Rain must stay out of an open-topped electronics box on a field robot, and a fitter must be able to open it with a screwdriver. The box is 240 mm wide and 180 mm long outside. Datum is the middle of the plane on which the lid's underside will lie. All four walls end 2 mm below it; over the two end walls, 3 mm foam tape will be stuck under the lid and pressed to 2 mm. The two side walls, 180 mm long, have pilot holes for 4.2 mm tapping screws, 40 mm to each side of the middle and 13 mm below the datum. Beside one of these walls a post ends 43 mm below the datum. Four lids a year.

The end walls have foam and the side walls have none, so the lid presses on the ends and sheds water past the sides. That makes it a plain U: 2 mm 5052-H32 sheet, laser-cut and folded twice, with no corners to weld.

An inside 240 mm wide, the same as the box, would leave no room for the folding: at ±0.5 mm on each, the lid could come out 1 mm too narrow to go down on its foam. So it is 241 mm wide inside and 245 mm outside; the screws draw the lips against the box. They reach 22 mm below the datum and lap the side walls by 20 mm, well clear of the post at 43 mm. At 190 mm long the lid overhangs each end by 5 mm, and water drips off beyond the foam.

Four 4.5 mm holes, 13 mm down, match the pilots; the screws go in sideways and hold the foam at 2 mm. The lips' free corners are rounded to 8 mm, because hands lift the lid there.

The model, in build123d:

```python
"""Housing lid."""

from build123d import *

SHEET_T = 2
LID_LIP = 24
LID_SCREW_IN = 50
POD_W = 240
LID_PLAY = 1  # the lid's inside is so much wider than the box, as both are folded to 0.5 either way
POD_Y = (710, 890)
POD_L = POD_Y[1] - POD_Y[0]
PASS = {3: 3.4, 4: 4.5, 5: 5.5, 6: 6.6, 8: 9, 10: 11, 12: 13}
PX = (1, 0, 0)
PY = (0, 1, 0)
PZ = (0, 0, 1)
NZ = (0, 0, -1)
UP = (Align.CENTER, Align.CENTER, Align.MIN)


def pegs(points, d, length, way=PZ, mode=Mode.ADD):
    """Round bosses that start at the points."""
    with Locations(*[Plane(p, z_dir=way) for p in points]):
        Cylinder(d / 2, length, align=UP, mode=mode)


def holes(points, d, depth, way=NZ):
    pegs(points, d, depth, way, Mode.SUBTRACT)


def bend_radius(t):
    return t if t < 3 else t + 1


def folded_section(plane, w, h, t):
    """Sheet folded to a U, w by h outside, with its back on the sketch's X axis."""
    with BuildSketch(plane) as section:
        with Locations((0, h)):
            RectangleRounded(w, 2 * h, bend_radius(t) + t)
            RectangleRounded(w - 2 * t, 2 * h - 2 * t, bend_radius(t), mode=Mode.SUBTRACT)
            Rectangle(w, h, align=(Align.CENTER, Align.MIN), mode=Mode.SUBTRACT)
    return section.sketch


def lid_screws(length):
    """Along a box from its middle, and down from the lid's underside."""
    return [(y, LID_LIP - SHEET_T - 9) for y in (LID_SCREW_IN - length / 2, length / 2 - LID_SCREW_IN)]


w = POD_W + LID_PLAY
length = POD_L
ys = (-POD_L / 2 - 5, POD_L / 2 + 5)

with BuildPart() as lid:
    extrude(folded_section(Plane((0, ys[0], SHEET_T), x_dir=PX, z_dir=PY), w + 2 * SHEET_T, LID_LIP, SHEET_T), ys[1] - ys[0])
    fillet(lid.edges().filter_by(Axis.X).group_by(Axis.Z)[0], 8)
    holes([(-w / 2 - SHEET_T, y, -down) for y, down in lid_screws(length)], PASS[4], w + 2 * SHEET_T, PX)

result = lid.part
```
